Please design the piece that shuts the free end of a pressure gauge's curved tube and passes its movement to a link. The tube is phosphor bronze, flat oval, 16 x 4 mm with a 0.5 mm wall, straight for its last 4 mm.

Measure from the centre of the tube's end face, "beyond" along the tube and "forward" along its 16 mm side, toward the dial.

- A rivet neck, 1.95 mm across and 1.1 mm long, turns in this piece. Its axis points forward, 5.1 mm beyond the end; its middle is 12.2 mm forward. It pulls with about 0.2 N.
- A fixed plate lies over the tube from 9.2 to 10.8 mm forward. At 1.2 MPa its edge must stop this piece on a face 0.1 mm beyond the tube's end. Allow 10 N there.

Surges reach 1.3 MPa. Inside is water, air or mineral oil; outside may be glycerine. The joint must never leak. We build 60,000 gauges a year, with one each.

One bent strip of 0.5 mm brass C260 can close the tube, carry the eye and take the stop. It solders well to bronze, and a progressive die makes it at this volume.

**Cap.** A channel 4.3 mm wide inside leaves 0.15 mm for solder on each side. Its web covers the tube's mouth and is 17 mm tall, so a 0.5 mm ledge for solder remains past each rounded edge. At 1.3 MPa the mouth's 43 mm² push with 56 N. The flanks lap the tube's flats over 2 x 12 x 2.9 = 70 mm², so the solder sees about 0.8 MPa in shear.

**Lug.** It rises from the web and turns away from the tube to a 5 mm eye with a reamed 2 mm hole. It is 3.5 mm wide, the flat between the two flank bends.

**Stop.** The plate's edge meets the upright of the lug, at most 2.3 mm above the channel. 10 N bends it to 10 x 2.3 / (3.5 x 0.5²/6) = 160 MPa, which hard-rolled brass carries.

CAD program (build123d, mm):

```python
"""End piece. A channel that caps the tube, with a lug bent out for the link.

The origin is on the web's inner face, 0.1 mm beyond the centre of the tube's end face; -Y points beyond, +Z forward.
"""

from build123d import *

STEM_Z = 14
FLATS = 22
TUBE_Z = 15.8
CAP_T = 0.5
CAP_BEND = 0.4
CAP_W = 4.3
CAP_H = 17
CAP_LAP = 3
CAP_REACH = 5
PLATE_T, BACK_Z = 1.6, STEM_Z + FLATS / 2
FLOOR_Z = BACK_Z + PLATE_T
PIVOT_D = 2
SECTOR_Z = 1
SECTOR_T = 0.8
EYE_D = 5
RIVET_NECK = 1.1
UP = (Align.CENTER, Align.CENTER, Align.MIN)
LINK_Z = FLOOR_Z + SECTOR_Z + (SECTOR_T + RIVET_NECK) / 2
CAP_RISE = LINK_Z - (RIVET_NECK + CAP_T) / 2 - TUBE_Z

web = CAP_W - 2 * CAP_BEND
with BuildPart() as cap:
    with BuildSketch():
        with Locations((0, CAP_LAP)):
            RectangleRounded(CAP_W + 2 * CAP_T, 2 * (CAP_LAP + CAP_T), CAP_BEND + CAP_T)
            RectangleRounded(CAP_W, 2 * CAP_LAP, CAP_BEND, mode=Mode.SUBTRACT)
        split(bisect_by=Plane.XZ.offset(-CAP_LAP))
    extrude(amount=CAP_H / 2, both=True)
    with BuildSketch(Plane.YZ) as lug:
        Polygon((0, 0), (0, CAP_RISE + CAP_T), (-CAP_REACH, CAP_RISE + CAP_T), (-CAP_REACH, CAP_RISE), (-CAP_T, CAP_RISE), (-CAP_T, 0), align=None)
        fillet(lug.vertices().sort_by_distance((-CAP_T, CAP_RISE))[0], CAP_BEND)
        fillet(lug.vertices().sort_by_distance((0, CAP_RISE + CAP_T))[0], CAP_BEND + CAP_T)
    extrude(amount=web / 2, both=True)
    with Locations((0, -CAP_REACH, CAP_RISE)):
        Cylinder(EYE_D / 2, CAP_T, align=UP)
        Hole(PIVOT_D / 2)

result = cap.part
```
